We need 200,000 propellers a year for a 50 g toy quadcopter, two per aircraft. This one turns anticlockwise seen from above and must be replaceable by hand.

Heights are from the motor's front face, in mm.

- The shaft is plain, 1.0 across, and ends at 4.5. A bush round it, 2.5 across, stands up to 0.5 and must not be rubbed.
- The motor's housing surrounds the shaft with a 4.4 mouth. Its rim is 5.9 across and reaches 1.55; beyond it a cap 11.1 across reaches 1.15.
- A guard and the other rotors leave a radius of 30 free.

The motor gives 0.9 mN m at 26,000 rpm, where we want about 20 g of lift. Top speed is 27,000 rpm. It will hit walls and furniture.

Knocks decide the material: nylon 6 blades bend where a brittle plastic would chip. At this volume they are injection moulded.

There are two blades, 51.4 mm across. The chord peaks at 7.0 mm (6.6 mm seen from above) at 14 mm radius, and the blade flattens from about 27° at 6 mm to 15° at 21 mm, as the outer part moves faster. The sections have 5% camber and are mostly 0.65 to 0.8 mm thick, with a 0.3 mm trailing edge, about as thin as nylon fills. I estimate 21 g of lift at the rated torque, to be tested.

At 27,000 rpm a blade of about 0.09 g pulls with 9 N. Over about 2.6 mm² at the hub that is under 4 MPa.

The 3.5 mm hub grips the shaft by three flats on a 0.92 mm circle. Its bore is 3.55 mm deep and stops on the shaft's end, which keeps the hub 0.45 mm off the bush. A 0.4 mm hole lets the air out.

The part in CadQuery (millimetres):

```python
"""Propeller CCW. The hub's foot lies on z = 0, which is 0.95 above the motor's front face.

CAP_Z, MOTOR_TOP and HUB_Z are heights above the ground that the aircraft stands on.
"""

import math
import cadquery as cq

WALL = 1.0
CAP_Z = 39.9
SHAFT_OUT = 4.5
MOTOR_TOP = CAP_Z - WALL - 0.15
BORE_D, BORE_FLAT = 1.06, 0.46  # the propeller grips its shaft by three flats
HUB_D, HUB_Z, HUB_L, HUB_VENT = 3.5, 39.7, 4.4, 0.4
BORE_L = MOTOR_TOP + SHAFT_OUT - HUB_Z  # the bore's floor stops on the shaft's end, with the hub 0.45 clear of the motor's bush
BLADE = [(1.0, 2.4, 1.6, 1.0, 3.1), (3, 3.9, 2.2, 0.9, 3.0), (6, 5.3, 2.7, 0.8, 3.0), (10, 6.3, 2.6, 0.75, 3.1), (14, 6.6, 2.3, 0.75, 3.3),
         (18, 6.3, 1.9, 0.7, 3.5), (21, 5.6, 1.5, 0.65, 3.6), (23.4, 4.5, 1.1, 0.55, 3.7), (24.9, 3.1, 0.7, 0.45, 3.8), (25.7, 1.2, 0.3, 0.35, 3.8)]  # as thin as nylon fills
CAMBER, TRAILING_EDGE = 0.05, 0.3  # share of the chord, and thickness


def shaft_bore():
    flats = cq.Workplane("XY").polygon(3, 4 * BORE_FLAT).extrude(BORE_L)
    return (
        cq.Workplane("XY")
        .circle(BORE_D / 2)
        .extrude(BORE_L)
        .intersect(flats)
        .union(cq.Workplane(obj=cq.Solid.makeCone(BORE_D / 2 + 0.15, 0.3, 0.4)))  # lead-in
        .union(cq.Workplane("XY").circle(HUB_VENT / 2).extrude(HUB_L))
    )


def mean_line(hand, r, chord, fall, z, u):
    """A point of a section's cambered middle; u runs from 0 at its nose to 1 at its trailing edge."""
    return (
        cq.Vector(r, 0, z)
        + cq.Vector(0, -hand * chord, -fall) * (u - 0.5)
        + cq.Vector(0, -hand * fall, chord) * (CAMBER * (4 * u * (1 - u) - 0.6))
    )


def aerofoil(hand, r, chord, fall, thick, z):
    """A cambered section with a round nose, thickest at a third of its chord, and a thin trailing edge."""
    up = cq.Vector(0, -hand * fall, chord).normalized()
    half = lambda u: (thick - TRAILING_EDGE / 3) * 1.3 * math.sqrt(u) * (1 - u) + TRAILING_EDGE / 2 * u
    points = []
    for k in range(-7, 8):
        u = (k / 7) ** 2
        points.append(mean_line(hand, r, chord, fall, z, u) + up * math.copysign(half(u), k))
    return cq.Wire.assembleEdges([
        cq.Edge.makeSpline(points, parameters=list(range(15))),
        cq.Edge.makeLine(points[-1], points[0]),
    ])


hand = 1

blade = cq.Workplane(obj=cq.Solid.makeLoft([aerofoil(hand, *row) for row in BLADE]))

prop = (
    cq.Workplane(obj=cq.Solid.makeCone(HUB_D / 2 - 0.04, HUB_D / 2, HUB_L))
    .union(blade)
    .union(blade.rotate((0, 0, 0), (0, 0, 1), 180))
    .cut(shaft_bore())
)

result = prop
```
